- Purpose: hold the middle of a pool robot's side panel against the frame, and finish the hole through which it does so.
- Datum: distances outward from the robot's mid-plane, in mm, on the axis of a frame post.
- Side panel: flat outer face at 200, wall 2.5, with an upright oval hole 12.8 × 30.4 centred on the post. The flat ends 14.65 below the post's axis; from there down the face slopes inward by 0.66 mm per mm.
- Frame post: flat end at 178, about 9 across, with a 5.1 hole. A 4.2 × 38 mm screw comes through it from inside the robot; its head seats at 153.75.
- Nothing may stand out beyond 204, so that the panel can slide along pool walls.
- No screw may be seen from outside.
- Loads: knocks and scraping. Sun, chlorine and salt.
- 6,000 a year.

A screw from inside can pull the panel in only if something outside spans the hole. So the eye is a flanged plug: a rim of 16 × 35 mm overlaps the hole by 1.6 mm at the sides and 2.3 mm at the ends, and an oval plug with 0.2 mm of play a side keeps it from turning while the screw is driven. At the lower end a flat rim would not lie on the panel: it reaches 17.5 mm below the post's axis and the flat only 14.65 mm, so its last 2.85 mm would stand off the slope by up to 1.9 mm. The rim is therefore thickened inward there until it meets the slope: by 0.4 mm at the hole's end and 1.9 mm at the tip. So the eye goes in with its thick end down; the other way up, that end would stand 1.9 mm off the flat, which the fitter sees.

Behind the plug a boss of 8.6 mm runs in to the frame's post at 178. It stops the screw from bending the panel inward. The screw's tip reaches 191.75, so 13.75 mm of it lies in the boss.

The front is hollowed to a floor at 196. The pilot ends at 194: the floor covers it with 2 mm, and the screw's tip has 2.25 mm to spare. The rim's face lies at 202, inside the limit. ASA suits the sun, and the part is injection moulded with its boss in the mould's core. A rounded bar in the hollow, up to 202.7 and over a pilot that runs on to 198, would be too thick for that: beside the boss it would be solid, 6 mm wide and with the floor 8 mm deep, next to walls of 1.2 mm, so its face would sink and voids would form inside. Hollowing it from behind, on both sides of the boss, would not be enough, as 4.7 mm would stay solid over the pilot's end. So the hollow is left plain. The boss's wall, 2.7 mm thick where it meets the floor, may still draw a faint ring there, 6 mm down in the hollow.

The part in CadQuery (millimetres):

```python
"""Side eye."""

import cadquery as cq

DRAFT = 0.6
DISH_Y = 200
EYE_L = 35
EYE_W = 16
POST_END = 178
FLAT_END = -14.65  # the panel's flat ends here, and slopes inward below
CHINE_SLOPE = 0.66


def tub(x, y, r, z0, z1, draft=DRAFT):
    """A block of half sizes x and y with round corners at z0, which narrows by the draft toward z1."""
    outline = cq.Sketch().rect(2 * x, 2 * y).vertices().fillet(r)
    return cq.Workplane("XY", origin=(0, 0, z0)).placeSketch(outline).extrude(z1 - z0, taper=draft)


eye = tub(EYE_W / 2, EYE_L / 2, EYE_W / 2 - 0.1, DISH_Y, DISH_Y + 2).faces(">Z").edges().fillet(1.2)
eye = eye.union(tub(EYE_W / 2 - 1.8, EYE_L / 2 - 2.5, EYE_W / 2 - 1.9, DISH_Y, DISH_Y - 6))

# The rim's lower end is thickened inward, down to the panel's slope
low, high = -EYE_L / 2 - 1, FLAT_END + 1
above_slope = (
    cq.Workplane("YZ")
    .polyline([
        (low, DISH_Y + CHINE_SLOPE * (low - FLAT_END)),
        (high, DISH_Y + CHINE_SLOPE * (high - FLAT_END)),
        (low, DISH_Y + CHINE_SLOPE * (high - FLAT_END)),
    ])
    .close()
    .extrude(EYE_W, both=True)
)
eye = eye.union(tub(EYE_W / 2, EYE_L / 2, EYE_W / 2 - 0.1, DISH_Y, DISH_Y - 2).intersect(above_slope))
eye = eye.cut(tub(EYE_W / 2 - 3, EYE_L / 2 - 3.8, EYE_W / 2 - 3.1, DISH_Y + 2, DISH_Y - 4, 1))

post_length = DISH_Y - 6 - POST_END
post = cq.Workplane("XY", origin=(0, 0, DISH_Y - 6)).circle(8.6 / 2).extrude(-post_length, taper=DRAFT)
bore = cq.Workplane("XY", origin=(0, 0, POST_END)).circle(3.5 / 2).extrude(post_length, taper=DRAFT)  # ends under the hollow's floor

result = eye.union(post).cut(bore)
```
